At one end of a food conveyor's roller, a part turning with the shaft must hold the ball bearing on and close the frame's seat. Distances run outward from the bearing's outer face.

- Bearing: inner race 8 mm bore, 11.5 mm outside; the seal reaches in to 10 mm. The race needs 1.7 kN of clamp.
- Shaft: 7.97 mm across, ending at 10 mm, with an M5 thread 13 mm deep in its end.
- Fixed bearing housing: reaches to 4 mm, bore 16.5 mm. Stay at least 0.5 mm clear.
- Frame seat: 25 mm bore, which clamping can close to 24.9 mm, ending at 24 mm. It may not be touched, and nothing may stand out of it. Crumbs over 0.5 mm must be kept out, to within 5 mm of its end.
- Removable with hand tools. Washed daily at up to 80 °C.
- 600 pieces a year.

Only the inner race may be pressed, and it lies behind a fixed housing. So a 9.8 mm nose, 5 mm long, reaches through the housing's bore and stays inside the seal. The wide part begins 1 mm beyond the housing.

That part is 24.6 mm across, which leaves 0.15 mm all round when the seat is drawn in. It is 15 mm long and ends at 20 mm, 4 mm inside the seat's end.

An 8 mm H7 bore centres the collar on the shaft. It is 11 mm deep, 1 mm more than the shaft reaches, so the whole clamp goes into the race. An M5 × 20 countersunk screw passes a 5.3 mm hole and enters the shaft's end by 8.2 mm. Its seat opens to 7 mm, so the head stands 1.8 mm proud, still inside the frame. The seat carries 1700 / 16.4 = 104 MPa, which stainless 304 stands.

The collar is turned from bar. Outside, nose, bore and clamping face are cut in one chucking, so the nose is square to the bore. It is then tumbled and passivated.

The model, in CadQuery:

```python
"""Collar. The wide part's inner face is on z = 0, 5 mm outward of the bearing's outer face; +Z points outward."""

import cadquery as cq

EDGE = 0.3  # broken edges
BEARING_BORE = 8
FRAME_SEAT_D = 25  # H8, the conveyor maker's own size
LONG_LIP = 4
COLLAR_D, COLLAR_L = FRAME_SEAT_D - 0.4, 15  # turns clear of the frame's seat
COLLAR_GAP = 1  # between the wide part and the bearing housing
NOSE_L = LONG_LIP + COLLAR_GAP  # reaches through the housing's bore to the inner race
COLLAR_BORE_L = 11  # from the nose's face
SCREW_HOLE, SCREW_SEAT_D = 5.3, 7  # ISO 273 fine hole; the small seat leaves the screw's cone proud
SHOULDER_D = 9.8  # the nose bears on the inner race and clears the seal

collar = (
    cq.Workplane("XY")
    .circle(COLLAR_D / 2)
    .extrude(COLLAR_L)
    .edges("%CIRCLE")
    .chamfer(EDGE)
    .faces("<Z")
    .workplane()
    .circle(SHOULDER_D / 2)
    .extrude(NOSE_L)
    .faces("<Z")
    .workplane()  # H7, centres it on the shaft
    .cskHole(BEARING_BORE, BEARING_BORE + 2 * EDGE, 90, depth=COLLAR_BORE_L)
    .faces(">Z")
    .workplane()
    .cskHole(SCREW_HOLE, SCREW_SEAT_D, 90)
)

result = collar
```
